Where a prosthesis is strapped to the upper arm, this part keeps the strap's fixings off the skin. The strap is 20 mm wide. Its inner face follows a 27 mm radius through 105° from the arm's outer side to its front, a 20 mm straight, then a 20 mm radius round the inner side, next to the body. Two flat metal heads, 8.4 mm across and 1 mm high, stand on that face, one on each curve. The part is sewn to the strap. Gripping presses the band on the arm with about 43 N, all day and with sweat. One is needed per arm, 200 a year.

The skin must not feel two 1 mm metal heads under a 43 N pull, so the padding has to be soft and unbroken over them. It is 3 mm closed-cell foam, which doesn't soak up sweat: with a head sunk into it, 2 mm is left to the skin before the pull. The pull, 43 N on some 61 x 20 mm, is 35 kPa. The foam must give no more than a quarter under that; then 3 x 0.75 - 1 = 1.25 mm is still left over a head. There are no holes, since a hole would bring the metal back to the arm.

The strip is as wide as the strap, 20 mm, so that one seam line serves both edges. It runs the whole 105° of the 27 mm curve, across the straight and on round the inner side, with a 13 mm tail before the first curve. That covers both heads with room to spare, at about 110 mm of flat length.

It is cut from sheet, which needs no mould, and set warm over a form of the arm. A flat strip bent in place would wrinkle on its inner face.

The part in CadQuery (millimetres):

```python
"""Lining. Sewn on over the heads of the strap's two metal posts.

The origin is at the prosthesis's wrist, 239 from the middle of the strip. With the elbow straight and the palm down,
z points to the fingers, x to the body and y to the front of the upper arm; BACK is named for the back of the hand.
"""

import math
import cadquery as cq

CUFF_FOOT = -250
CUFF_TOP = -228
CUFF_ENDS = (236, 0)
NOSE, BACK = ((-7.5, -7), 13.5), ((0, 19.5), 27)  # centre and radius of the arcs inside the strap
FLANK = ((20.4, 26), 20)  # with it the loop is 200 round inside the lining, and 225 with half the lap let out
STRAP_WIDTH = 20
LINING_THICK, LINING_TAIL = 3, 13


def turned(point, angle, about=(0, 0)):
    """A point of a plane, turned counter-clockwise."""
    u, v, a = point[0] - about[0], point[1] - about[1], math.radians(angle)
    return about[0] + u * math.cos(a) - v * math.sin(a), about[1] + u * math.sin(a) + v * math.cos(a)


def polar(radius, angle, about=(0, 0)):
    return turned((about[0] + radius, about[1]), angle, about)


def bearing(start, end):
    return math.degrees(math.atan2(end[1] - start[1], end[0] - start[0]))


def span(first, second):
    """The outward direction of the strap's straight span from one arc to the next, counter-clockwise."""
    return (bearing(first[0], second[0]) - math.degrees(math.acos((first[1] - second[1]) / math.dist(first[0], second[0])))) % 360


BACK_ANGLE = span(FLANK, BACK)
SIDE_ANGLE = span(BACK, NOSE)
LINING_RUN = [(BACK, SIDE_ANGLE, BACK_ANGLE), (FLANK, BACK_ANGLE, CUFF_ENDS[1])]
BAND_Z = (CUFF_FOOT + CUFF_TOP) / 2


def on_arc(arc, angle, grow=0):
    return polar(arc[1] + grow, angle, arc[0])


def run_edge(outline, run, grow):
    """Carry an outline on through a run of arcs, larger by grow, with straight spans between them."""
    for arc, first, last in run:
        points = [on_arc(arc, angle, grow) for angle in (first, (first + last) / 2, last)]
        outline = outline.lineTo(*points[0]).threePointArc(*points[1:])
    return outline


def band_start(run, lead, grow):
    """Where a band begins, so far before its first arc."""
    arc, first, last = run[0]
    return polar(math.copysign(lead, last - first), first - 90, on_arc(arc, first, grow))


def band(run, lead, faces):
    """A strip along a run of arcs."""
    inner, outer = faces
    way_back = [(arc, last, first) for arc, first, last in reversed(run)]
    outline = cq.Workplane("XY", origin=(0, 0, BAND_Z)).moveTo(*band_start(run, lead, inner))
    outline = run_edge(outline, run, inner)
    outline = run_edge(outline, way_back, outer)
    return outline.lineTo(*band_start(run, lead, outer)).close().extrude(STRAP_WIDTH / 2, both=True)


LINING_BAND = (LINING_RUN, LINING_TAIL, (-LINING_THICK, 0))

result = band(*LINING_BAND)
```
